The bottom panel of a drawer cabinet rests on three of these, one on each side wall and one on the back, so 60,000 are needed a year. Heights count from the panel's underside, and distances from the wall. The panel's edges hang down 17.4 mm, with their inner face 25.5 mm from the wall. On the two side walls, each edge has two sprung catches, 8 mm wide and 230 mm apart, which stand 1.3 mm further inwards between 4 and 13 mm below the underside; they must snap in and then keep the panel down and the walls together. No drawer rests on the panel, so the load is its own 0.8 kg and whatever falls behind the drawers. Along the wall, 147.9 mm is free each way from the middle; on the side walls the panel's rear edge hangs there. On the back wall two uprights reach down to 12.4 mm below the underside; each begins 134 mm from the middle with a flat foot, 0.8 mm thick, and stands out 22.8 mm from 149 mm on, so a strip can pass only below or in front of them.

The panel has to sit on something that its hanging edges can drop over, and that its catches can reach into. A stepped strip of 0.6 mm steel does both. Its foot, 18 mm high, is spot-welded to the wall, a shelf runs out 26 mm, and a riser climbs 18 mm to an 8 mm lip that carries the panel. The riser stands 0.5 mm inside the hanging edge, which leaves room for two coats of powder.

Two windows in the riser, 10 x 10 mm and 230 mm apart, take the catches with about 0.5 mm to spare above them. On the back they simply stay empty, so one strip serves all three places and one progressive die makes it. At 288 mm long it fits the free length, and on the back its shelf passes 5.6 mm below the uprights' feet and its riser 25.2 mm in front of them, and it ends 5 mm short of where the uprights stand out. The load is light, and the folds give more stiffness than it needs.

CAD program (FreeCAD, mm):

```python
"""Support strip. One on each side, and one as the back's ledge. Origin: on the panel that it is welded to, level with its seat."""

import FreeCAD as App
import Part
from FreeCAD import Vector

T = 0.6
FIT = 0.5
LIP = 8
TRAY_H = 18
STRIP_OUT = 26
STRIP_L = 288
BARB_W = 8
BARB_L = 9
BARB_Z = 8.5
BARB_PITCH = 230

profile = [
    (0, -2 * TRAY_H),
    (0, -TRAY_H),
    (-STRIP_OUT, -TRAY_H),
    (-STRIP_OUT, 0),
    (-STRIP_OUT - LIP, 0),
    (-STRIP_OUT - LIP, -T),
    (-STRIP_OUT - T, -T),
    (-STRIP_OUT - T, -TRAY_H - T),
    (-T, -TRAY_H - T),
    (-T, -2 * TRAY_H),
]
points = [Vector(x, -STRIP_L / 2, z) for x, z in profile]
strip = Part.Face(Part.makePolygon(points + points[:1])).extrude(Vector(0, STRIP_L, 0))

# Inside and outside corner of each bend
bends = [
    ((-T, -TRAY_H - T), (0, -TRAY_H)),
    ((-STRIP_OUT, -TRAY_H), (-STRIP_OUT - T, -TRAY_H - T)),
    ((-STRIP_OUT - T, -T), (-STRIP_OUT, 0)),
]
for inside, outside in bends:
    for (x, z), radius in ((inside, T), (outside, 2 * T)):
        corner = Vector(x, 0, z)
        edge = min(strip.Edges, key=lambda e: e.CenterOfMass.distanceToPoint(corner))
        strip = strip.makeFillet(radius, [edge])

slot_w = BARB_W + 2
slot_h = BARB_L + 2 * FIT
slots = [
    Part.makeBox(
        4 * T, slot_w, slot_h,
        Vector(-STRIP_OUT - 2 * T, y - slot_w / 2, -BARB_Z - slot_h / 2),
    )
    for y in (-BARB_PITCH / 2, BARB_PITCH / 2)
]

result = strip.cut(slots)
Part.show(result)
```
